In the head of a ratchet cable cutter, a toothed blade and two pawls move between a back plate and a cover. This part holds those two plates apart.

- The blade is 7.6 mm thick and the pawls 7.5 mm. All must run freely however hard the cover's screws are tightened.
- The cover must stop the blade's rim before it lifts 0.2 mm, or strands get between the edges.
- Two M3 screws, 9.6 mm apart, pass through cover, spacer and back plate.
- The cover ends 6.1 mm from the screws' line on one side. On the other, a sliding pawl comes within 12 mm of it.
- Oil and some site dust are present.
- 30,000 a year, at little cost.

Only the thickness matters here, so everything else stays plain. The spacer is 7.75 mm thick: 0.15 mm more than the blade and 0.25 mm more than the pawls. The screws clamp the spacer and never the moving pieces, and the blade's rim can lift 0.15 mm at most.

The outline is a 16 × 12 mm rectangle, sawn from bright S235 flat bar. It needs no die, and it stays inside the cover's edge and clear of the pawl. Two 3.4 mm holes let the M3 screws through and leave 1.5 mm of wall at the ends. The load is plain clamping, so mild steel does. Both faces are ground, since sawn or drawn faces would not hold a play of 0.15 mm. Blackening and oil protect it.

The part in OpenSCAD (millimetres):

```openscad
// Spacer.

$fn = 96;

spacer_t = 7.75;
cover_hole = 3.4;
cover_screws = [for (x = [-34.8, -25.2]) [x, -16.8]];
spacer_l = 16;
spacer_w = 12;

screw_pitch = cover_screws[1][0] - cover_screws[0][0];

eps = 0.01;

difference() {
    translate([-spacer_l / 2, -spacer_w / 2, 0])
        cube([spacer_l, spacer_w, spacer_t]);

    for (x = [-screw_pitch / 2, screw_pitch / 2])
        translate([x, 0, -eps])
            cylinder(d = cover_hole, h = spacer_t + 2 * eps);
}
```
